The navigation processor in our robot vacuum gives off 2 W in a closed space with no fan draught. It needs something to spread that heat into the air around it.

The processor module's metal top is 30 x 22 mm. Directly above it lies a second circuit board, whose screw heads come down to 5.7 mm over the module's top. Plugs and the board's edge leave 56 mm along the module's length and 40 mm across. Parts on the main board beside the module stay below its top.

The robot bumps into furniture all day, so nothing may work loose. There are no holes in the module or the board around it. We build 300,000 robots a year, with one module each.

Height is the tight limit, so the sink spreads sideways: 50 x 34 mm over a 30 x 22 mm module, and only 5.4 mm tall. That passes 0.3 mm under the screw heads.

The base is 2 mm thick and carries the heat out past the module. On it stand nine fins, 1.4 mm thick and 3.4 mm high, with gaps of about 2.7 mm. Base and fins offer roughly 4,700 mm² to the air. At 8 W/m²K that means 2/(0.0047 × 8) = 53 K over the air inside, if the circuit board took no heat at all. But that counts every fin face in full, and still air hardly moves in such narrow gaps under a board. If only the top and sides of the sink's outline count, 50 × 34 + 168 × 5.4 = 2,600 mm², it is 2/(0.0026 × 8) = 96 K. So the module relies on the circuit board to take part of the heat. The real figure is to be tested.

The section is the same from end to end, so it is extruded in 6063, which conducts well and fills thin fins, then sawn to 50 mm and tumbled to take off the burrs.

It weighs about 15 g, light enough to be held by heat-conducting glue on the module's flat top.

The model, in FreeCAD:

```python
"""Heat sink."""

import FreeCAD as App
import Part
from FreeCAD import Vector


SINK_W, SINK_L, SINK_BASE, SINK_FIN, SINK_FINS = 34, 50, 2, 3.4, 9


def sink_section():
    pitch = (SINK_W - 1.4) / (SINK_FINS - 1)
    fins = []
    for k in range(SINK_FINS):
        x = -SINK_W / 2 + k * pitch
        fins += [(x, SINK_BASE), (x, SINK_BASE + SINK_FIN), (x + 1.4, SINK_BASE + SINK_FIN), (x + 1.4, SINK_BASE)]
    return [(-SINK_W / 2, 0), *fins[1:-1], (SINK_W / 2, 0)]


def make_heat_sink():
    points = [Vector(-SINK_L / 2, y, z) for y, z in sink_section()]
    face = Part.Face(Part.makePolygon(points + points[:1]))
    return face.extrude(Vector(SINK_L, 0, 0))


result = make_heat_sink()
Part.show(result)
```
